Small robot joints need a rear closure for their motor that also supports the rotor shaft and carries the brake. With three per robot, that makes 600 a year.

The datum is the motor housing's rear face, 64 mm across, with a 51 mm bore and M3 threads on a 57 mm circle at 45°, 135°, 225° and 319°. Hexagon standoffs with 10 mm studs screw into these and bear on this part. The shaft's ball bearing, 17 x 26 x 5, lies from 3 mm inside the datum to 2 mm outside; its end play must be set to 0.02 to 0.05 mm. The motor's windings end 4 mm inside.

The brake bears at 4 mm outside. It is 39 mm across, with three M2.5 screws on a 33 mm circle from 0°, and holds 0.3 N m. Three 1.6 mm motor wires come out 21.8 mm from the axis, at 90°, in a silicone sleeve made for a 4.5 mm hole. The shaft turns at up to 3,000 rpm.

The air gap depends on the shaft running in the middle of the housing, so the bearing seat and the locating spigot are turned in one chucking, from 6061.

The spigot is 50.98 mm and 3 mm long, which keeps 1 mm away from the windings. The flange is 4 mm thick and puts the brake at its height. The standoffs' studs pass it and still find 6 mm of thread. One hole stands 4° out of the square, so the shield goes on one way only.

The 26 mm seat is 5.5 mm deep for a 5 mm bearing. The rest takes a shim, picked at assembly to set the end play, which costs less than holding the whole stack of lengths. A lip with a 22 mm hole backs the shim.

The brake's M2.5 threads run right through. The wires leave by a 4.5 mm hole that just clears the brake's edge.

CAD program (build123d, mm):

```python
"""End shield 17. The datum, the motor housing's rear face, is at z = 77.5; +z points out of the motor, toward the brake."""

import math
from dataclasses import dataclass
from build123d import *

CLOSE = 0.02
EDGE = 0.5  # lead-in on turned and bored edges
PITCH = {2: 0.4, 2.5: 0.45, 3: 0.5, 4: 0.7, 5: 0.8, 6: 1, 8: 1.25}
CLEAR = {2.5: 2.9, 3: 3.4, 4: 4.5, 5: 5.5, 6: 6.6, 8: 9}
CLOCK = 4  # degrees by which a screw stands out of its pattern, so that a piece goes on one way only
CUP_LENGTH = 23
TUBE_BEARING = (12, 18, 4, 14.4)  # 6701: carries the central tube's rear end in the encoder hub
SHIELD_FLANGE = 4
END_SHIM = 0.5
LEAD_SLEEVE = (4.5, 3.7, 10)  # guards the motor's wires in the end shield
READ_GAP, READ_HEAD = 0.5, (5, 5, 2.5)
RING_FACE = 2.5
ENCODER_HUB = 15
HUB_SHIM = 0.5
TUBE_SEAT = ENCODER_HUB - RING_FACE - 0.5 - TUBE_BEARING[2]  # where that bearing lies in the hub
DISC_FLOAT = 0.8  # a brake disc is free along its flat by this each way, so that both of its faces grip
REBATE = 2.5


class Joint:
    """The sizes of one joint. z runs from the front of its housing to the rear."""

    tube, ring_seat = 12, 15  # the central tube and the rotor shaft's rear end are alike in all sizes

    def __init__(self, **sizes):
        vars(self).update(sizes)
        self.spigot = self.barrel - 12
        self.bore, self.body, self.roller_width = self.roller
        self.plate_z = self.screw
        self.roller_z = self.plate_z + self.plate
        self.roller_end = self.roller_z + self.roller_width
        self.seat_z = self.roller_end + 3
        self.ring_end = self.seat_z + 10
        self.hub_z = self.roller_z + 3
        self.cup_z = self.roller_end + self.hub_collar
        self.spline_z = self.cup_z + CUP_LENGTH
        self.spline_end = self.spline_z + self.spline_width
        self.rim_z = self.spline_z + self.register
        self.flat_x = self.cam_seat / 2 - self.flat
        self.spline_floor = self.spline_end + self.spline_grip - self.spline_screw[1]
        self.seal_z = self.spline_end + 1
        self.front_z = self.seal_z + self.seal[1] + 1
        self.journal, self.race, self.ball_width, self.ball_seam = self.ball
        self.wall_end = self.front_z + self.ball_width
        self.stack_z = self.wall_end + 1 + self.winding
        self.stack_end = self.stack_z + self.stack
        self.shield_z = self.stack_end + self.winding + 1
        self.brake_z = self.shield_z + self.ball_width + 2
        self.motor_end = self.brake_z - SHIELD_FLANGE
        self.disc_z = self.brake_z + 0.5
        self.journal_end = self.disc_z - DISC_FLOAT
        self.brake_end = self.brake_z + self.brake[1]
        self.board_z = self.brake_z + self.standoff
        self.track_z = self.board_z - READ_HEAD[2] - READ_GAP
        self.encoder_z = self.track_z - ENCODER_HUB
        self.disc_end = self.encoder_z - HUB_SHIM
        self.shaft_end = self.encoder_z + TUBE_SEAT - 0.5
        self.mouth = self.stator + 1
        self.post_circle = self.stator + 7
        self.lead_radius = self.stator / 2 - 3.2
        self.pad_radius = self.board / 2 - 5
        self.side_port = self.board / 2 - 10.5
        self.cap_z = self.length - REBATE
        self.cap_circle = self.barrel - 10


SMALL = Joint(  # J4, J5 and J6
    size=17, barrel=84, length=102, crown=121, corner=6, neck_z=56, reach=55,
    roller=(40, 65, 10), rollers=51.8, throat=60.5, plate=2, hub_collar=2, flange=78, circle=72, screw=3, screws=8, screw_length=20, seam_screws=8,
    hub_circle=33, hub_screw=(3, 16), dowel=(3, 10), boss=(30, 15, 4), cup_circle=22, cup_screw=(4, 12), hub_screws=6,
    pitch=43.2, spline=60, spline_width=6.5, register=2.5, spline_circle=54, spline_screw=(3, 30), spline_screws=8, spline_grip=5,
    cam_seat=16, flat=0.4, seal=(23, 3), ball=(17, 26, 5, 19.9), ball_name="6803",
    stator=50, stack=8, winding=4, gap=35, rotor=26, brake=(39, 11), brake_screw=12, standoff=25, board=65,
    gear_rating=24, rated=17, peak=48, speed=180, torque=0.25, holds=0.3, amps=4, shunt=5,
    grams=dict(spline=75, cup=30, cam=40, stack=40, coils=43, rotor=33, outer=93, inner=67, brake=60, disc=9))
LOW, HIGH = (Align.CENTER, Align.CENTER, Align.MIN), (Align.CENTER, Align.CENTER, Align.MAX)


def sin(angle):
    return math.sin(math.radians(angle))


def cos(angle):
    return math.cos(math.radians(angle))


def on_circle(diameter, angles):
    return [(diameter / 2 * cos(angle), diameter / 2 * sin(angle)) for angle in angles]


def circle_of(diameter, count, start=0):
    return on_circle(diameter, [start + 360 * k / count for k in range(count)])


def profile(z, outside, inside, edge=EDGE):
    """Half section (r, z) of a round piece that starts at z. Each step is (diameter, where it ends). Outer corners are broken."""
    sides = []
    for steps in (outside, inside):
        starts = [z] + [end for _, end in steps]
        sides.append([p for (d, end), start in zip(steps, starts) for p in ((d / 2, start), (d / 2, end))])
    sharp, points = [Vector(p) for p in sides[0] + sides[1][::-1]], []
    for k, here in enumerate(sharp):
        back, on = sharp[k - 1] - here, sharp[(k + 1) % len(sharp)] - here
        size = min(edge, round(0.3 * min(back.length, on.length), 1))
        broken = size >= 0.15 and on.cross(back).Z > 0 and here.X > 0
        points += [here + back.normalized() * size, here + on.normalized() * size] if broken else [here]
    return [(round(p.X, 3), round(p.Y, 3)) for p in points]


def section(points, plane=Plane.XZ):
    with BuildSketch(plane) as sketch:
        with BuildLine():
            Polyline(*points, close=True)
        make_face()
    return sketch.sketch


def turned(points, *holes):
    with BuildPart() as piece:
        revolve(section(points), axis=Axis.Z)
        drill(*holes)
    return piece.part


@dataclass
class Holes:
    """Like holes along z. A negative depth runs toward -z. kind: drill, ream, blind ream, tap, blind tap or counterbore. fine: a thread's pitch, if not coarse."""

    spots: list
    d: float
    z: float
    depth: float
    kind: str = "drill"
    fine: float = 0

    @property
    def pitch(self):
        return self.fine or PITCH[self.d] if "tap" in self.kind else 0


def clear(spots, size, z, depth):
    return Holes(spots, CLEAR[size], z, depth)


def drill(*groups, at=Location()):
    """Cuts the holes out of the piece that is being built; a blind thread or reamed hole has its drill's run-out."""
    for group in groups:
        with Locations(*[at * Pos(x, y, group.z) for x, y in group.spots]):
            align = LOW if group.depth > 0 else HIGH
            Cylinder(group.d / 2, abs(group.depth), align=align, mode=Mode.SUBTRACT)
            if group.kind == "blind tap":
                Cylinder((group.d - group.pitch) / 2, abs(group.depth) + 2 * group.pitch, align=align, mode=Mode.SUBTRACT)
            if group.kind == "blind ream":
                Cylinder(round(group.d - 0.2, 1) / 2, abs(group.depth) + 1, align=align, mode=Mode.SUBTRACT)


def post_spots(j):
    """One stands out of the square, which clocks end shield and board."""
    return on_circle(j.post_circle, [45, 135, 225, 315 + CLOCK])


def brake_spots(j):
    return circle_of(j.brake[0] - 6, 3)


def end_shield(j):
    shape = profile(j.shield_z, [(j.mouth - CLOSE, j.motor_end), (j.stator + 14, j.brake_z)], [(j.race, j.shield_z + j.ball_width + END_SHIM), (round(j.ball_seam) + 2, j.brake_z)])
    through = j.shield_z - j.brake_z
    return shape, clear(post_spots(j), 3, j.brake_z, -SHIELD_FLANGE), Holes(brake_spots(j), 2.5, j.brake_z, through, "tap"), Holes([(0, j.lead_radius)], LEAD_SLEEVE[0], j.brake_z, through)


result = turned(*end_shield(SMALL))
```
